An encoder's reader board must sit concentric and parallel above a motor brake, and this part sets it there. Taking the brake's top face as z = 0, the brake offers a 64.98 mm spigot standing 1.5 mm above its shoulder and three M2 threads on a 59.6 mm circle; the round reader, 64.98 mm across and 1.6 mm thick, has its underside at z = 5 and matching holes. A magnetic ring of 40 mm diameter spins inside, with its face 0.5 mm under the reader, and four board posts outside leave a free circle of 76 mm; loads are negligible, and 3,000 are needed a year.

The reading gap is only 0.5 mm, so the height and the two centrings matter and strength does not. A ring turned from 6061-T6 gives all three.

Each end has a 65 mm recess, 1.2 mm deep. The lower one centres on the brake's spigot and stops short of its shoulder, so the ring rests on the brake's top face alone. The upper one centres the reader. The two inner faces are 5 mm apart.

The 54 mm bore clears the spinning ring by 7 mm a side and leaves a land 5.5 mm wide. That is enough for three 2.4 mm holes, with about 1.5 mm of metal on either side. Long M2 screws pass through reader and ring into the brake, so the ring needs no threads. The outside is 68 mm, well inside the posts.

The part in CadQuery (millimetres):

```python
"""Arm reader seat. Heights count from the joint's origin, so the brake's top face (the brief's z = 0) lies at z = 51.5."""

from math import cos, radians, sin
import cadquery as cq

CLEAR = {2: 2.4}
BELL_TOP = 10
BEARING_WIDTH = 7
BEARING_LIP = 1.5
BEARING_BOSS = 2.5
ROTOR_OVER = 1
BRAKE_HEIGHT = 15.5
BRAKE_SPIGOT = 1.5
READER_HEIGHT = 5
READER_ANGLES = (90, 210, 330)


class ARM:
    """A joint's own sizes, and the stations along its axis that follow from them."""
    mouth = 64
    case_depth = 27.5  # size 25 strain wave unit
    output_height = 21
    output_proud = 0
    stack, winding = 26, 5  # 76 x 26 motor
    wave_height = 2  # 4 high when free
    brake_r = 34

    output_z = -mouth - output_proud
    seat = output_z + output_height
    rear = seat + case_depth
    stack_low = rear + BELL_TOP + ROTOR_OVER
    stack_top = stack_low + stack
    bearing_z = stack_top + winding + 1.5
    boss_top = bearing_z + BEARING_WIDTH + wave_height + BEARING_LIP
    brake_z = boss_top - BEARING_BOSS
    brake_top = brake_z + BRAKE_HEIGHT
    reader_z = brake_top + READER_HEIGHT
    reader_r = brake_r - BRAKE_SPIGOT


def polar(r, angle):
    return r * cos(radians(angle)), r * sin(radians(angle))


def reader_screw_spots(j):
    return [polar(j.brake_r - 4.2, a) for a in READER_ANGLES]


def reader_seat_outline(j):
    """One recess centres on the brake's spigot, the other the reader."""
    low, top, r, bore = j.brake_top - 1.2, j.reader_z + 1.2, j.reader_r, j.brake_r - 7
    return [(r + 0.3, low), (j.brake_r, low), (j.brake_r, top), (r + 0.3, top), (r, top - 0.3), (r, j.reader_z), (bore, j.reader_z), (bore, j.brake_top), (r, j.brake_top), (r, low + 0.3)]


j = ARM

part = cq.Workplane("XZ").polyline(reader_seat_outline(j)).close().revolve(360, (0, 0, 0), (0, 1, 0))

result = (
    part.copyWorkplane(cq.Workplane("XY", origin=(0, 0, j.reader_z)))
    .pushPoints(reader_screw_spots(j))
    .hole(CLEAR[2], READER_HEIGHT + 0.5)
)
```
